A cargo strap runs under a 25 kg carton below a helicopter, and one end of it must be let go in flight. The strap ends in a sewn eye, 25 mm wide, which hangs straight below a horizontal servo-driven shaft and pulls with 143 N in steady flight and 430 N at 3 g. The shaft's end is 8 mm across and 4.8 mm long, with a flat 3 mm from its axis and an M4 thread; it can turn 55 degrees with 4 N m, and there is room for a radius of 65 mm about it. The part must not wear the webbing or rust in the rain. 20 a year.

The load must not turn the shaft, yet a small servo must release it. So the strap hangs on a finger that is an arc about the shaft, at 50 mm radius. The pull then passes through the shaft's axis, and the servo only works against friction: 143 N x 0.3 x 44.5 mm = 1.9 N m, of 4 available. At 3 g it would need 5.7, so the drop is made in steady flight.

The finger reaches about 28 degrees past the vertical. The eye slips off after some 43 degrees of turn, within the 55 allowed.

One arm holds the finger, 32 degrees to the side, to leave room for the eye. That offset of 26.5 mm bends the corner with 11.4 N m at 3 g. On a section 11 x 5 mm with its edges rounded to 1.5 mm this is 125 MPa, three fifths of the 210 that 304 stands.

The hook is laser cut from 5 mm sheet, with rounded ends and a D-shaped hole. It is 0.2 mm thicker than the shaft's end is long, so the end screw clamps it.

The laser leaves the finger's edges square and sharp, and so they would wear the webbing: the eye hangs on them and slides along them at each drop. After cutting, all edges of the finger, its tip included, are therefore rounded to 1.5 mm and polished. This takes the bending stress at the corner from 113 to 125 MPa. The arm only has its burrs taken off, as the eye hangs nearly 6 mm clear of it.

CAD program (OpenSCAD, mm):

```openscad
// Cargo hook. The shaft's axis is z, and y is up.

$fn = 96;

HOOK_R = 50;
HOOK_T = 5;
FINGER_W = 11;
EDGE_R = 1.5;  // the finger's edges, polished: the webbing hangs on them and slides along them

ARM_A = -32;  // angles about the shaft, from straight down
TIP_A = 22;
eps = 0.01;

module finger_section() {
    translate([0, HOOK_T / 2])
        offset(r = EDGE_R, $fn = 96)
            offset(delta = -EDGE_R)
                square([FINGER_W, HOOK_T], center = true);
}

// The finger is an arc about the shaft, so that the load doesn't turn it
module finger() {
    rotate([0, 0, ARM_A - 90])
        rotate_extrude(angle = TIP_A - ARM_A, $fn = 360)
            translate([HOOK_R, 0])
                finger_section();

    // round tip
    rotate([0, 0, TIP_A - 90])
        translate([HOOK_R, 0, 0])
            rotate_extrude()
                intersection() {
                    finger_section();
                    translate([0, -eps])
                        square([FINGER_W, HOOK_T + 2 * eps]);
                }
}

module arm_face() {
    difference() {
        union() {
            circle(12);
            rotate(ARM_A - 90)
                hull() {
                    circle(d = 12);
                    translate([HOOK_R, 0])
                        circle(d = 12);
                }
        }
        circle(4.05);
    }
    // flat of the shaft's hole
    translate([0, 5])
        square([10, 3.9], center = true);
}

union() {
    finger();
    linear_extrude(HOOK_T)
        arm_face();
}
```
